A measuring machine's stone table stands on jacks, and this floor member carries the jacks' round posts and ties the plinth together from front to back. It lies flat on the floor between two upright sheets whose inner faces are 1,474 mm apart and which close off both its ends. Posts of 70 mm diameter stand on it with their undersides 60 mm above the floor, at mid-length (on one of the two members only) and 570 mm to either side, any one of which may press down with up to 25 kN at rest; 120 are needed a year, for dry indoor use.

The member has to spread 25 kN from a post to the floor and hold two end sheets square. Standard box section in S235, 100 × 60 with 6 mm walls, does this with one saw cut at each end, and it welds well to posts and sheets. The 60 side sets the posts' height, and the 1,474 length fits between the sheets.

The 100 width leaves 15 mm beside each post. The corner's radius takes 10 of them, and the 5 that stay flat have room for a 5 mm fillet weld. Inside, the walls are 88 apart, so a post's edge stands 9 mm from each. The top wall bends there with about 12,500 × 9 / 2 = 56 N m a side. Over some 100 mm of length that is 94 MPa, well under 235.

Once the end sheets are welded on, the section is shut. A 6 mm hole in the top, 250 from the middle, lets hot air out during welding and lies clear of every post.

The model, in OpenSCAD:

```openscad
// Sill, lying along y. The origin is in its middle, so the floor is at z = -30 and the posts stand at z = 30.

$fn = 96;

SHEET = 3;
TABLE_L = 2040;
PLINTH_Y = [280, TABLE_L - 280];
PLINTH_L = PLINTH_Y[1] - PLINTH_Y[0];
SILL = [100, 60, 6, 10];  // width, height, wall, corner radius
eps = 0.01;

module bore(d, z0, z1) {
    translate([0, 0, z0])
        cylinder(d = d, h = z1 - z0);
}

// An outline with round corners, centred on the origin.
module rounded(w, h, radius) {
    offset(r = radius)
        offset(delta = -radius)
            square([w, h], center = true);
}

// A tube along y, centred on the origin.
module tube(w, h, wall, corner, length) {
    rotate([90, 0, 0])
        difference() {
            linear_extrude(length, center = true)
                rounded(w, h, corner);
            linear_extrude(length + 2 * eps, center = true)
                rounded(w - 2 * wall, h - 2 * wall, max(corner - wall, 0));
        }
}

module sill() {
    difference() {
        tube(SILL[0], SILL[1], SILL[2], SILL[3], PLINTH_L - 2 * SHEET);
        translate([0, 250, 0])
            bore(6, 0, SILL[1]);  // vent for welding
    }
}

sill();
```
